At each corner of a folding camping chair, this part joins an upright leg to the lower ends of two diagonal braces, which swing as the chair folds. Heights count from the ground and distances from the leg's axis. The leg is a 20 mm tube that starts at 3 mm. The braces are 14 mm tubes on 5 mm rivets at 41 mm height, 28 mm out along two sides at right angles; one is centred 7.6 mm outside the leg's plane, the other 7.6 mm inside. They lean 2.5° to 38.8° from upright and run 8 mm past their rivets. A plastic foot takes the lower end in a cup 28.9 mm wide at its floor (3 mm up) and 29.4 mm at its rim (23 mm up), held by a 3.5 mm tapping screw from outside at 14 mm, which runs on through this part into the leg. One brace presses down with 190 N while the other lifts with 60 N. It lives in wet grit; 80,000 are needed a year.

Two forks at right angles, a round hub and 80,000 pieces a year point to injection moulding. Glass-filled nylon (PA6-GF30) takes the rivet loads and doesn't rust.

The mould opens along the leg's axis, so both forks are open at the top and at the outer end. The braces drop in there and have room to swing. Each gap is 14.6 mm wide at its floor, for a 14 mm tube. The floor lies 11 mm below the rivets and clears the brace's end, which reaches 10.6 mm down when it leans most. The fork walls are about 2.9 mm thick at the rivet, so 190 N bears with 190 / (2 x 2.9 x 5) = 6.6 MPa.

The hub is 29 mm across at the parting line and tapers down into the foot's cup. Its bore is 20.2 mm there and opens toward both ends with 0.6° of draft. A 2.8 mm pilot hole lets the screw cut its own thread. This hole and those for the rivets lie across the mould's opening, so side cores form them.

The model, in FreeCAD:

```python
"""Foot bracket. Its origin is on the leg's axis at the height of the rivets, 41 mm above the ground."""

import math

import FreeCAD as App
import Part
from FreeCAD import Vector

BRACE_D = 14
BRACE_SHIFT = BRACE_D / 2 + 0.6  # of each brace from the plane of its two legs
PIN_LOW = 41
PIN_OUT = 28
RIVET_D = 5
PLAY = 0.2  # of a rivet in its hole
DRAFT = 0.6
HUB_D = 29
FORK_W, FORK_GAP, FORK_REACH = 21, BRACE_D + 0.6, 36
FORK_BACK, FORK_LIP, FORK_WEB = 14, 8, 3
BRACKET_BORE, BRACKET_TOP = 20.2, 13
FOOT_FLOOR = 3
SCREW_Z = 14
SCREW_PILOT = 2.8

ORIGIN = Vector(0, 0, 0)
X_AXIS = Vector(1, 0, 0)
Z_AXIS = Vector(0, 0, 1)


def cross_pin(d, at, length=60):
    """The room of a hole along x."""
    x, y, z = at
    return Part.makeCylinder(d / 2, length, Vector(x - length / 2, y, z), X_AXIS)


def drafted_round(d, below, above, draft):
    """A round body about z, drafted both ways from the parting plane."""
    slope = math.tan(math.radians(draft))
    profile = Part.makePolygon([
        Vector(0, 0, -below),
        Vector(d / 2 - (below - FORK_BACK) * slope, 0, -below),
        Vector(d / 2, 0, -FORK_BACK),
        Vector(d / 2 - (above + FORK_BACK) * slope, 0, above),
        Vector(0, 0, above),
        Vector(0, 0, -below),
    ])
    return Part.Face(profile).revolve(ORIGIN, Z_AXIS, 360)


def flared_prism(outline, height, angle):
    """A prism up from a flat outline, widening upwards by the angle, or narrowing if it is negative."""
    top = outline.makeOffset2D(height * math.tan(math.radians(angle)), 2).Wires[0]
    top = top.translated(Vector(0, 0, height))
    return Part.makeLoft([outline, top], True, True)


def forked_hub(below, above):
    """A hub with two forks a quarter turn apart: one takes an outer brace, the other an inner one."""
    far, near = -BRACE_SHIFT - FORK_W / 2, -BRACE_SHIFT + FORK_W / 2
    wall = (FORK_W - FORK_GAP) / 2
    height = FORK_BACK + FORK_LIP

    r = 1  # of the corners at the fork's end
    end = FORK_REACH - r
    corners = [(end, near), (0, near), (0, 0.5 - HUB_D / 2), (14, far), (end, far)]
    sides = Part.makePolygon([Vector(x, y, -FORK_BACK) for x, y in corners])
    outline = Part.Wire(sides.Edges + [
        Part.makeCircle(r, Vector(end, far + r, -FORK_BACK), Z_AXIS, 270, 360),
        Part.makeLine(Vector(FORK_REACH, far + r, -FORK_BACK), Vector(FORK_REACH, near - r, -FORK_BACK)),
        Part.makeCircle(r, Vector(end, near - r, -FORK_BACK), Z_AXIS, 0, 90),
    ])
    fork = flared_prism(outline, height, -DRAFT)

    # the gap widens upwards from its floor
    corners = [(6, near - wall), (6, far + wall + 2.3), (14, far + wall), (40, far + wall), (40, near - wall)]
    floor_z = FORK_WEB - FORK_BACK
    floor = Part.makePolygon([Vector(x, y, floor_z) for x, y in corners + corners[:1]])
    gap = flared_prism(floor, height, DRAFT)
    gap = gap.makeFillet(1.2, [e for e in gap.Edges if e.BoundBox.ZMax < floor_z + 1])

    hub = (
        fork.fuse(fork.rotated(ORIGIN, Z_AXIS, 90))
        .cut(gap)
        .cut(gap.rotated(ORIGIN, Z_AXIS, 90))
        .fuse(drafted_round(HUB_D, below, above, DRAFT))
    )
    for pin in fork_pins():
        hub = hub.cut(pin)
    return hub


def fork_pins():
    pin = cross_pin(RIVET_D + PLAY, (BRACE_SHIFT, PIN_OUT, 0), FORK_W + 2)
    return [pin, pin.rotated(ORIGIN, Z_AXIS, -90)]


bracket = (
    forked_hub(PIN_LOW - FOOT_FLOOR, BRACKET_TOP)
    .cut(drafted_round(BRACKET_BORE, PIN_LOW - FOOT_FLOOR, BRACKET_TOP, -DRAFT))
    .cut(cross_pin(SCREW_PILOT, (-HUB_D / 2, 0, SCREW_Z - PIN_LOW), 12))
    .removeSplitter()
)

result = bracket
Part.show(result)
```
